A small toy motor needs its first gear. The shaft is 2 mm across, plain and round, and sticks out 11.8 mm from the motor's face, of which the first 1.6 mm is a bearing boss. The gear drives a plastic crown gear of 38 teeth, module 0.5, at 4.75 to 1. The crown's teeth lie 7.6 to 8.7 mm from the motor's face; their tips are 1.75 mm and their floors 2.75 mm from the shaft's axis. It turns at up to 12,300 rpm in both directions and must hold the motor's stall torque of 3.5 N mm without slipping, indoors and dry. 60,000 are needed a year.

At 4.75 to 1 against 38 teeth the gear has 8. It is moulded in acetal, which runs dry and quietly against plastic. The teeth are shifted outward by 0.4 module, which thickens their roots. Their tips reach 2.6 mm and their roots 1.6 mm from the axis, so both clear the crown by 0.15 mm.

With no flat on the shaft, the press fit alone carries the torque, so the bore is gauged to 1.91 to 1.975 mm. At the loosest, 0.025 mm of grip presses with about 12 MPa: 0.15 x 12 x π x 2 x 4.5 x 1 = 51 N mm when new, which leaves room for the plastic to relax. At the tightest the bore stretches 4.7 %.

The length of 4.5 mm is set by this grip, since the crown's teeth need little more than 1 mm. Teeth and bore are cut in the same mould half, so they run true to each other.

The model, in FreeCAD:

```python
"""Pinion. z = 0 is its end toward the motor, 4.7 mm from the motor's face."""

import FreeCAD as App
import Part
from FreeCAD import Vector
from math import acos, atan2, cos, pi, radians, sin, tan

SIDES = (-1, 1)  # the two flanks of a tooth
MODULE, PRESSURE_ANGLE, SHIFT, BACKLASH, ROOT_BLEND = 0.5, 20, 0.4, 0.06, 0.2
PINION_DEPTHS = (0.8, 1.2)
PINION_TEETH = 8
PINION_LENGTH = 4.5
PINION_BORE = 1.95


def polar(r, angle):
    return Vector(r * cos(angle), r * sin(angle), 0)


def gear_outline(teeth, shift, addendum, dedendum):
    """Involute teeth with rounded roots, the first one on +x."""
    angle, r = radians(PRESSURE_ANGLE), MODULE * teeth / 2
    base, tip, root = r * cos(angle), r + MODULE * (addendum + shift), r - MODULE * (dedendum - shift)

    def half(q):
        roll = acos(min(base / q, 1))
        return (MODULE * (pi / 2 + 2 * shift * tan(angle)) - BACKLASH) / (2 * r) + tan(angle) - angle - tan(roll) + roll

    step, turn = 2 * pi / teeth, 2 * atan2(min(ROOT_BLEND, base - root), base - root)
    blend_r = (base - root) / sin(turn)
    flank = [(q, half(q)) for q in (base, (base + tip) / 2, tip)]
    foot = [(base - blend_r * sin(a), half(base) + blend_r * (1 - cos(a)) / root) for a in (0, turn / 2, turn)]
    arcs = [[(q, way * a) for q, a in arc] for arc in (flank, foot) for way in SIDES]
    arcs += [[(tip, way * half(tip)) for way in (-1, 0, 1)], [foot[-1], (root, step / 2), (root, step - foot[-1][1])]]
    edges = [Part.Arc(*[polar(q, a + k * step) for q, a in arc]).toShape() for k in range(teeth) for arc in arcs]
    return Part.Face(Part.Wire(Part.sortEdges(edges)[0]))


gear = gear_outline(PINION_TEETH, SHIFT, *PINION_DEPTHS).extrude(Vector(0, 0, PINION_LENGTH))
gear = gear.cut(Part.makeCylinder(PINION_BORE / 2, PINION_LENGTH))

result = gear
Part.show(result)
```
